Four buffers on the edges of a robot's lower arm soften the end of travel when an axis overruns at low speed, which makes 6,000 a year. Each sits on a flat pad of 60 × 52 mm with one M8 thread in the middle. A flat lug closes squarely on about a third of its face, over the screw and to one side, with the drive's continuous 1,200 Nm at a 208 mm lever, or 5.8 kN. The buffer may stand up to 17 mm off the pad, and should give at least 7 mm before the lug meets metal. The M8 button-head screw has a head 4.4 mm high and bears on a steel bush, whose collar top is 3 mm above the pad. Expect oil mist, wet dust and hosing.

NBR stands oil and water, and pressing it in a two-part mould suits 6,000 a year. The block covers its pad, 60 × 52 mm, and is 15 mm high. The screw head ends 3 + 4.4 = 7.4 mm above the pad, so the rubber can give 7.6 mm before steel is touched.

The screw sits at the bottom of a pocket that widens from 17 to 18 mm, so it draws from the mould. A 2 mm web is left under it with an 11 mm hole for the bush, whose collar clamps the web. The sides taper by 6°, which releases the part and gives the rubber room to bulge. The lug meets only about 700 mm² of rubber, so 5.8 kN makes 8 MPa, which may already use up the travel.

A full-speed crash would use up the travel and reach the screw. How far it gives at 5.8 kN is to be tested.

The part in CadQuery (millimetres):

```python
"""Damper."""

import cadquery as cq

across, along, high = 60, 52, 15  # the rubber gives half its height before the lug meets the screw
d, collar, web = 11, 16, 2
corner = 7
draft = 6

rubber = (
    cq.Workplane("XY")
    .placeSketch(cq.Sketch().rect(across, along).vertices().fillet(corner))
    .extrude(high, taper=draft)
    .faces(">Z")
    .edges()
    .fillet(corner // 2)
)

bush = (
    cq.Workplane("XZ")
    .polyline(
        [
            (0, 0),
            (d / 2, 0),
            (d / 2, web),
            ((collar + 1) / 2, web),
            ((collar + 2) / 2, high),
            (0, high),
        ]
    )
    .close()
    .revolve(360, (0, 0), (0, 1))
)

result = rubber.cut(bush)
```
